- Closes the rear of a robot's belt box and carries two motors.
- Datum: the drive shafts' centre line at (0, 0); the box's rear face at z = 0, z rearward.
- Motors: flange 85 square, spigot 60, four M6 on a 100 circle, 3.6 kg, 175 long, mounted from behind.
- Motor A is coaxial with the shafts. A 25 long coupling touches its collar, 6.5 ahead of its flange, and must clear a pulley that ends at z = −2.
- Motor B sits at x = −102.5. Its pulley's rear end is 10 ahead of its flange and must line up at z = −2. It slides 2.5 outward to tension the belt; its screws then clamp it to two M6 nut bars, 11 wide and 5 thick, on the plate's front face inside the box.
- Box threads M5: (−152.5, 6), (−125, ±48), (−62, ±48), (±25, 66), (±25, −61). Dowels of 5: (−95, 48), (0, −63).
- Coolant spray; flange sealant goes under the plate and under both motor flanges. 800 a year.

Two motor faces at different heights decide the shape. Motor B's flange must lie 10 mm behind its pulley's end, at z = 8, so the plate is 8 mm thick. Motor A needs 25 mm of coupling and 6.5 mm of collar, plus 1.5 mm of clearance from the pulley: z = 31. A square pad of 86 mm rises to that height.

I mill both from one plate of 6061-T6. A separate spacer would add a joint to the motor that must run true. The load is small: each motor hangs with about 3.6 × 9.81 × 0.09 = 3 N m.

Motor A gets a close 60 mm bore and M6 threads in the pad. Two dowels keep that bore on the shafts' line. Motor B gets a slot 2.5 mm longer than it is wide, and screw holes of 9 mm, which let it slide. The outline follows the box's rim.

The model, in build123d:

```python
"""Motor plate."""

import math
from collections import namedtuple
from build123d import *

def on_z(z, x=0, y=0, way=1):
    return Plane((x, y, z), (1, 0, 0), (0, 0, way)).location


def polar(radius, angle):
    return radius * math.cos(math.radians(angle)), radius * math.sin(math.radians(angle))


def steps(count, start=0):
    return tuple(start + 360 * k / count for k in range(count))


def around(at, circle):
    """The places of a bolt circle, given as (diameter, angles)."""
    return [at * Pos(*polar(circle[0] / 2, angle)) for angle in circle[1]]


Holes = namedtuple("Holes", "places d depth kind through sink", defaults=("drill", True, None))
Seat = namedtuple("Seat", "at d height fit inner", defaults=(False, 0))
Flat = namedtuple("Flat", "at length width height radius", defaults=(0,))
PITCH = {3: 0.5, 4: 0.7, 5: 0.8, 6: 1, 8: 1.25, 10: 1.5, 12: 1.75, 16: 2}
LEAD_IN = 0.5
Motor = namedtuple("Motor", "side flange thick length cap pcd screw spigot shaft reach collar key end_screw sockets plug plate")
WRIST_MOTOR = Motor(80, 85, 8, 175, 4, 100, 6, 60, 10, 20, 6.5, (3, 1.2, 10), 4, ((4, -64), (12, -128)), 17, (0, -2, -40, 32, 24))
BELT_PITCH = 5
REAR_PULLEY_TEETH = 30


def motor_circle(motor):
    return motor.pcd, steps(4, 45)


BELT_BOX_SIDE = -158
REAR_BELT_TEETH = 71
SIDE_MOTOR_Y = -(REAR_BELT_TEETH - REAR_PULLEY_TEETH) * BELT_PITCH / 2
BELT_SET = 2.5


def spigot_slot(face, thick):
    """The slot for a sliding motor's spigot, through a wall from one of its faces."""
    wide = WRIST_MOTOR.spigot + 0.4
    return Flat(face * Pos(-BELT_SET / 2, 0, -thick - 1), wide + BELT_SET, wide, thick + 1, wide / 2)


def sliding_holes(face, thick):
    return Holes(around(face * Pos(-BELT_SET / 2, 0), motor_circle(WRIST_MOTOR)), WRIST_MOTOR.screw + BELT_SET + 0.5, thick)


MOTOR_PLATE_THICK, MOTOR_PLATE_BOSS = 8, 31
MOTOR_PLATE_SCREWS = [(BELT_BOX_SIDE + 5.5, 6), (-125, 48), (-125, -48), (-62, 48), (-62, -48), (25, 66), (25, -61), (-25, 66), (-25, -61)]
MOTOR_PLATE_PINS = [(-95, 48), (0, -63)]


def corners(points):
    """Each corner of a polygon as one point, or as start, middle and end of an arc where a third number gives its radius."""
    found = []
    for before, (x, y, *radius), after in zip([points[-1], *points], points, [*points[1:], points[0]]):
        tip = Vector(x, y)
        if not radius:
            found.append([tip])
            continue
        u, v = ((Vector(*p[:2]) - tip).normalized() for p in (before, after))
        half = math.acos(u.dot(v)) / 2
        reach, bulge = radius[0] / math.tan(half), radius[0] / math.sin(half) - radius[0]
        found.append([tip + u * reach, tip + (u + v).normalized() * bulge, tip + v * reach])
    return found


def outline(points):
    area = sum(a[0] * b[1] - a[1] * b[0] for a, b in zip(points, [*points[1:], points[0]]))
    found = corners(points if area > 0 else points[::-1])
    edges = []
    for corner, following in zip(found, [*found[1:], found[0]]):
        edges += [Edge.make_three_point_arc(*corner)] if len(corner) == 3 else []
        edges.append(Edge.make_line(corner[-1], following[0]))
    return Face(Wire(edges))


def oblong(length, width, radius=0):
    with BuildSketch() as sketch:
        if 2 * radius >= width:
            SlotOverall(length, width)
        elif radius:
            RectangleRounded(length, width, radius)
        else:
            Rectangle(length, width)
    return sketch.face()


def turned(profile, at=Location(), mode=Mode.ADD):
    """Revolves a profile of (radius, height) about the z axis of a place."""
    revolve(at * Plane.XZ.location * outline(profile), Axis(at), mode=mode)


def prism(face, start, end, at=Location(), mode=Mode.ADD):
    extrude(at * Pos(0, 0, start) * face, end - start, dir=Plane(at).z_dir, mode=mode)


def drill_size(holes):
    return {"drill": holes.d, "ream": round(holes.d - (0.2 if holes.d <= 13 else 0.5), 1), "tap": round(holes.d - PITCH.get(holes.d, 0) + 0.01, 1)}[holes.kind]


def drill_depth(holes):
    """How deep the drill's full diameter goes: past the thread or the reamed length of a blind hole."""
    return holes.depth + (0 if holes.through else {"drill": 0, "ream": 1, "tap": 1.7 * PITCH.get(holes.d, 0)}[holes.kind])


def machine(cuts=None, holes=None):
    """Takes the seats, flats and holes of a piece's tables out of the part being built."""
    for cut in (cuts or {}).values():
        if isinstance(cut, Flat):
            prism(oblong(cut.length, cut.width, cut.radius), 0, cut.height, cut.at, Mode.SUBTRACT)
            continue
        r, top = cut.d / 2, cut.height
        mouth = [(r, top - LEAD_IN), (r + LEAD_IN, top)] if cut.fit else [(r, top)]
        turned([(cut.inner / 2, 0), (r, 0), *mouth, (cut.inner / 2, top)], cut.at, Mode.SUBTRACT)
    for group in (holes or {}).values():
        r, core, deep = group.d / 2, drill_size(group) / 2, drill_depth(group)
        mouth = [(0, group.sink[1]), (group.sink[0] / 2, group.sink[1]), (group.sink[0] / 2, 0)] if group.sink else [(0, 0)]
        end = [(0, -deep)] if group.through else [(core, -group.depth), (core, -deep), (0, -deep - 0.6 * core)][2 * (core == r):]
        tool = Solid.revolve(Plane.XZ.location * outline([*mouth, (r, 0), (r, -group.depth), *end]), 360, Axis.Z)
        add([at * tool for at in group.places], mode=Mode.SUBTRACT)


MOTOR_PLATE_OUTLINE = [(BELT_BOX_SIDE + 1, -53, 12), (-58, -55, 11), (-46, -71, 16), (56, -71, 32), (56, 76, 32), (-46, 76, 16), (-58, 55, 11), (BELT_BOX_SIDE + 1, 53, 12)]
MOTOR_PLATE_PAD, MOTOR_5_FACE = (WRIST_MOTOR.flange + 1, WRIST_MOTOR.flange + 1, 6), on_z(MOTOR_PLATE_THICK, SIDE_MOTOR_Y)
MOTOR_PLATE_CUTS = {"spigot slot": spigot_slot(MOTOR_5_FACE, MOTOR_PLATE_THICK), "motor 6 pilot": Seat(on_z(-1), WRIST_MOTOR.spigot, MOTOR_PLATE_BOSS + 1, True)}
MOTOR_PLATE_HOLES = {
    "screws": Holes([on_z(MOTOR_PLATE_THICK, *p) for p in MOTOR_PLATE_SCREWS], 5.5, MOTOR_PLATE_THICK),
    "pins": Holes([on_z(MOTOR_PLATE_THICK, *p) for p in MOTOR_PLATE_PINS], 5, MOTOR_PLATE_THICK, "ream"),
    "motor 5 screws": sliding_holes(MOTOR_5_FACE, MOTOR_PLATE_THICK),
    "motor 6 screws": Holes(around(on_z(MOTOR_PLATE_BOSS), motor_circle(WRIST_MOTOR)), 6, 19, "tap", False)}

with BuildPart() as plate:
    prism(outline(MOTOR_PLATE_OUTLINE), 0, MOTOR_PLATE_THICK)
    prism(oblong(*MOTOR_PLATE_PAD), MOTOR_PLATE_THICK, MOTOR_PLATE_BOSS)
    machine(MOTOR_PLATE_CUTS, MOTOR_PLATE_HOLES)

result = plate.part
```
